- In a three-finger fruit gripper, passes the force of a sliding nut on to one finger.
- Both ends turn on 3 mm steel pins, 21 mm apart when the gripper is shut.
- Each end sits in a fork with a 7 mm gap. At the nut's end, the fork's floor lies 4.6 mm from the pin.
- The nut moves 6.5 mm and swings the finger by 20°; the link tilts a little with it.
- The nut gives 150 N at most, shared by three links.
- Fruit juice and dew; no oil near the fruit.
- 60 needed a year.

Each link carries 50 N, pushing or pulling. That is little enough for plastic, and PA12 runs dry on steel pins, so no oil gets near the fruit. Sixty a year of so small a piece don't pay for a mould; they are printed from nylon powder, many in one batch.

The shape is a flat bar with round ends, 7.6 mm wide, with its holes 21 mm apart. The end radius of 3.8 mm leaves 0.8 mm to the fork's floor, so the link can tilt.

It is 6 mm thick, which leaves 0.5 mm on each side in the fork for the rough printed faces. The holes are 3.3 mm, as printed holes come out tight.

Beside a hole, (7.6 − 3.3) x 6 = 26 mm² carry 50 N, or 2 MPa. The pin presses with 50/(3 x 6) = 2.8 MPa. Both ends are the same, so it fits either way up.

The part in build123d (millimetres):

```python
"""Finger link."""

from functools import cache
from build123d import *

STEPPER_Z = 24
STEPPER_L = 44
PALM_Z = STEPPER_Z + STEPPER_L
PALM_T = 8
SPIDER_Z, SPIDER_T = PALM_Z + PALM_T + 1, 9
LINK_R = 14
LINK_L = 21
LINK_T = 6
PIN = 3
PRINT_PLAY = 0.3
PIN_HOLE = PIN + PRINT_PLAY
LINK_Z = SPIDER_Z + SPIDER_T / 2
KNUCKLE_Z = LINK_Z + LINK_L
ADD, CUT = Mode.ADD, Mode.SUBTRACT
ALONG_Y = Rot(-90, 0, 0)


def rod(d, z0, z1, mode=ADD):
    with Locations((0, 0, (z0 + z1) / 2)):
        Cylinder(d / 2, abs(z1 - z0), mode=mode)


def holes(d, spots, z0, z1):
    with Locations(*spots):
        rod(d, z0, z1, CUT)


def pin_holes(d, spots, reach):
    """Holes across a gripper piece, at (radius, z)."""
    holes(d, [Pos(r, 0, z) * ALONG_Y for r, z in spots], -reach, reach)


@cache
def make_finger_link():
    with BuildPart() as link:
        with BuildSketch(Plane.XZ):
            with Locations((LINK_R, LINK_Z + LINK_L / 2)):
                SlotCenterToCenter(LINK_L, 7.6, rotation=90)
        extrude(amount=LINK_T / 2, both=True)
        pin_holes(PIN_HOLE, [(LINK_R, LINK_Z), (LINK_R, KNUCKLE_Z)], LINK_T)
    return link.part


result = make_finger_link()
```
